On a rehabilitation glove, air bellows along the back of the index finger curl and straighten it. This piece lies on the outer half of the finger's back, and ties the bellows' mounts to the finger.

- Datum: the edge nearest the knuckle, which joins the glove's back. Distances follow the finger.
- Mount 1 has a foot 16.5 mm long and 18.5 mm wide, centred at about 20 mm.
- Mount 2, near the nail, has a foot 12.5 mm long and 18.5 mm wide, centred at about 67 mm.
- In a half-closed hand the surface turns about 11° before mount 1 and about 37° between the mounts.
- The finger is 18 mm thick. A separate palm side closes round it and meets this piece's edge, 22 mm across outside.
- The bellows push the mounts apart with up to 21 N.
- Both mounts are sewn on by a needle that comes straight down.

Because the needle comes straight down, this piece has to lie open and flat while the two mounts are sewn on. So it is a plain tongue, die-cut from 2 mm neoprene fabric, and the palm side is added afterwards.

It is 22 mm wide as far as the middle of the second foot. That leaves about 1.75 mm beside the 18.5 mm feet for the closing seam. From there it begins to round off, and one outer corner of the second foot has only about 0.9 mm beside it. That is too little: the closing seam is 2.6 mm thick and centred 0.2 mm outside the edge, so it reaches 1.1 mm in and runs on to that corner. The second foot's outer corners must be rounded to a 3 mm radius, which leaves about 1.4 mm. The fabric carries the bellows' push as tension: 21 N on 22 × 2 mm is about 0.5 MPa.

As worn, it bends over the middle joint on an inside radius of 25 mm and over the end joint on 40 mm. It is flat under the second foot and under the middle of the first. Past the second mount it turns down over the fingertip on a 9 mm radius, half the finger's thickness, and its rounded end closes the pocket there.

The model, in build123d:

```python
"""Index back. A tongue, cut flat, that carries the finger's two outer mounts, here called blocks. It is drawn bent, as worn."""

import functools
import math
from build123d import *

NECK_LEAN = 20
BELLOWS = {"Short bellows": (27, 22, 11), "Knuckle bellows": (33, 13, 11), "Middle bellows": (32, 40, 11),
           "Tip bellows": (43, 57, 14), "Long tip bellows": (49, 62, 16), "Short tip bellows": (33, 50, 12)}
TIPS = ("Tip bellows", "Long tip bellows", "Short tip bellows")
BLOCK_LENGTH = 16.5
AXIS_HEIGHT = 9.5
TIP_LENGTH = 14
TIP_WEDGE = 20
CHAINS = {
    "index": ((78.5, 25.5, 29, 15, -2, -41), [("Knuckle bellows", -42, 24), ("Short bellows", -15, 1), ("Tip bellows", 6, -2)]),
    "middle": ((89.5, -1, 36, 1, -12, 6), [("Knuckle bellows", 14, -6), ("Middle bellows", -29, 0), ("Long tip bellows", -7, 12)]),
    "ring": ((87.5, -21.5, 35.5, -2, -10, 20), [("Knuckle bellows", -13, -13), ("Middle bellows", -27, -7), ("Tip bellows", -7, 11)]),
    "little": ((69.5, -43, 24, -4, -10, 39), [("Short bellows", -52, -17), ("Short bellows", -49, -23), ("Short tip bellows", -13, 8)]),
    "thumb": ((72.5, 50, -6.5, 12, 24, -94), [("Short bellows", 89, 16), ("Tip bellows", 18, 1)]),
}
FABRIC = 2
SINK = 0.4
POCKETS = {"index": (22, 22, 14, 0.5, 2), "middle": (22, 22, 14, 0.5, -7), "ring": (22, 21, 14, 0.5, -8),
           "little": (21, 20, 14, 0.5, -4), "thumb": (25, 24, 15, 0.18, 2)}
BACK_RADII = (25, 40)  # a pocket's back bends over the middle joint and over the end joint
NAIL_BEND = (11, 45, 9)  # then down over the fingertip: distance from the tip block's middle, angle, inside radius


def pose(x, y, z, yaw, pitch, roll):
    return Pos(x, y, z) * Rot(0, 0, yaw) * Rot(0, pitch, 0) * Rot(roll, 0, 0)


def spot(place, x=0, y=0, z=0):
    return (place * Pos(x, y, z)).position


def way(place, x=0, y=0, z=0):
    return spot(place, x, y, z) - place.position


def along(kind, s):
    """The place s along a bellows' axis from its first fold. The necks run on straight."""
    length, bend, _ = BELLOWS[kind]
    radius, bent = length / math.radians(bend), min(max(s, 0), length)
    return Rot(0, -min(bend / 2, NECK_LEAN), 0) * Pos(0, 0, -radius) * Rot(0, bend * bent / length, 0) * Pos(s - bent, 0, radius)


@functools.cache
def chain(digit):
    """The places of a digit's blocks, and of the bellows between them. The tip block's is on its entry wall."""
    start, lengths = CHAINS[digit]
    blocks, bellows = [pose(*start)], []
    for kind, turn, twist in lengths:
        bellows.append(blocks[-1] * Pos(BLOCK_LENGTH / 2, 0, 0) * Rot(turn, 0, 0) * along(kind, 0).inverse())
        end = bellows[-1] * along(kind, BELLOWS[kind][0]) * Rot(twist - turn, 0, 0)
        blocks.append(end if kind in TIPS else end * Pos(BLOCK_LENGTH / 2, 0, 0))
    return blocks, bellows


TIP_SOLE = Pos(0, 0, -AXIS_HEIGHT) * Rot(0, -TIP_WEDGE, 0) * Pos(TIP_LENGTH / 2, 0, 0)


@functools.cache
def soles(digit):
    """The fabric's face under the middle of each block."""
    *blocks, tip = chain(digit)[0]
    return [place * Pos(0, 0, SINK) for place in (*(b * Pos(0, 0, -AXIS_HEIGHT) for b in blocks), tip * TIP_SOLE)]


@functools.cache
def mouth(digit):
    """The place on the back of a digit, between two blocks, where its pocket begins."""
    a, b = soles(digit)[1:3]
    span, share = (b.position - a.position).length, POCKETS[digit][3]
    curve = Edge.make_bezier(a.position, spot(a, span / 3), spot(b, -span / 3), b.position)
    ahead, up = curve % share, way(b, z=1)
    return Plane(curve @ share, x_dir=ahead, z_dir=up - ahead * up.dot(ahead)).location


def strip_end(digit):
    """The plane on which a strip meets its pocket's back. A finger's lies square to the hand's length."""
    place, sole = mouth(digit), soles(digit)[1]
    return sole * Pos((place.position - sole.position).dot(way(sole, 1)), 0, 0) if digit == "thumb" else Pos(place.position)


def allowance(angle, radius, thickness):
    return math.radians(abs(angle)) * (radius + thickness / 2)


def bend_start(bend, thickness):
    """The place in the flat where a bend begins, with y along its line."""
    x, skew, angle, radius = bend
    return Pos(x, 0, 0) * Rot(0, 0, skew) * Pos(-allowance(angle, radius, thickness) / 2, 0, 0)


def bent(bend, thickness, share=1):
    """What a share of a bend does to the flat beyond it. It turns down, round the flat's underside."""
    _, _, angle, radius = bend
    start = bend_start(bend, thickness)
    return start * Pos(0, 0, -radius) * Rot(0, angle * share, 0) * Pos(-share * allowance(angle, radius, thickness), 0, radius) * start.inverse()


def laid(bends, x, y, thickness=FABRIC):
    """The place that a point of the flat's underside comes to."""
    place = Location()
    for bend in bends:
        share = spot(bend_start(bend, thickness).inverse(), x, y).X / allowance(*bend[2:], thickness)
        place *= bent(bend, thickness, min(max(share, 0), 1))
    return place * Pos(x, y, 0)


def back_place(digit):
    """The flat of a pocket's back starts under the mouth, with its x toward the tip."""
    return mouth(digit) * Pos(0, 0, -FABRIC)


@functools.cache
def back_layout(digit):
    """The bends that lay a back under the foot of each of its blocks and over the fingertip; and the blocks' places in the flat."""
    place, bends, feet, seats = back_place(digit), [], [], soles(digit)[2:]
    for sole, radius in zip(seats, BACK_RADII[-len(seats):]):
        under = sole * Pos(0, 0, -FABRIC)
        seat = place.inverse() * under
        normal = way(seat, z=1)
        skew, angle = math.atan2(normal.Y, normal.X), math.acos(normal.Z)
        start = normal.dot(seat.position) / math.sin(angle) - radius * math.tan(angle / 2)
        middle = start + allowance(math.degrees(angle), radius, FABRIC) / 2
        bends.append((middle / math.cos(skew), math.degrees(skew), math.degrees(angle), radius))
        place *= bent(bends[-1], FABRIC)
        feet.append(place.inverse() * under)
    nail, ahead = spot(feet[-1], NAIL_BEND[0]), way(feet[-1], 1)
    return [*bends, (nail.dot(ahead) / ahead.X, math.degrees(math.atan2(ahead.Y, ahead.X)), *NAIL_BEND[1:])], feet


def on_back(digit, at):
    """The place that a point of the back's flat comes to."""
    return back_place(digit) * laid(back_layout(digit)[0], at.X, at.Y)


@functools.cache
def trough(digit):
    """The axis that a pocket's palm side is rolled round, from under the mouth toward the tip. Its z points to the back."""
    width, height, tip_height, _, roll = POCKETS[digit]
    first, tip = mouth(digit), soles(digit)[-1]
    across = way(first * Rot(roll, 0, 0), z=1).cross(tip.position - first.position).normalized()
    near, far = (place.position - way(place, 1).cross(across).normalized() * depth for place, depth in ((first, height), (tip, tip_height)))
    return Plane(near, x_dir=far - near, z_dir=(far - near).cross(across)).location * Pos(0, 0, width / 2)


@functools.cache
def seam_line(digit, inset=0):
    """Points of the back's flat, up one side and down the other, where the palm side meets it, inset from its face."""
    tip, edge = back_layout(digit)[1][-1], Vector(0, 0, 1).cross(way(back_place(digit).inverse() * strip_end(digit), 1)).normalized()
    side = [(tip.position * k / 8, edge * (1 - k / 8) + way(tip, y=k / 8)) for k in range(8)]
    rays = [*side, *((tip.position, way(tip * Rot(0, 0, -turn), y=1)) for turn in range(0, 181, 18)), *((at, -out) for at, out in side[::-1])]
    points = []
    for at, out in rays:
        step = out * POCKETS[digit][0]
        while step.length > 0.005:
            step /= 2
            _, y, z = (trough(digit).inverse() * on_back(digit, at + step)).position
            if math.hypot(y, min(z, 0)) < POCKETS[digit][0] / 2 - inset:
                at += step
        points.append(Vector(at.X, at.Y))
    return points


def back_flat(digit):
    with BuildSketch() as flat:
        with BuildLine():
            edge = Spline(*seam_line(digit)[::-1])
            Line(edge @ 1, edge @ 0)
        make_face()
    return flat.face()


digit = "index"
flat = back_flat(digit)
bends = back_layout(digit)[0]
low = 0
high = FABRIC
thickness = FABRIC

far, steps, place, rest, solids = 400, 24, Location(), flat, []
for bend in (*bends, None):
    start = bend and bend_start(bend, thickness)
    plain = rest & start * Pos(-far / 2, 0, 0) * Face.make_rect(far, far) if bend else rest
    if plain and plain.faces():
        solids.append(place * Pos(0, 0, low) * Solid.extrude(plain.faces()[0], (0, 0, high - low)))
    if not bend:
        break
    width, wires = allowance(*bend[2:], thickness), []
    for share in (math.sin(math.pi / 2 * k / steps) ** 2 for k in range(steps + 1)):
        line = flat & start * Edge.make_line((width * share, -far), (width * share, far))
        if line and line.edges():
            a, b = (Vector(v) for v in sorted(line.edges()[0].vertices(), key=lambda v: v.Y))
            corners = [a + (0, 0, low), b + (0, 0, low), b + (0, 0, high), a + (0, 0, high)]
            wires.append(place * bent(bend, thickness, share) * Wire.make_polygon(corners))
    if len(wires) > 1:
        solids.append(Solid.make_loft(wires))
    place, rest = place * bent(bend, thickness), flat & start * Pos(width + far / 2, 0, 0) * Face.make_rect(far, far)
    if not rest:
        break
    rest = rest.faces()[0]
with BuildPart() as part:
    add(solids[0].fuse(*solids[1:], glue=True, tol=1e-4))

result = part.part
```
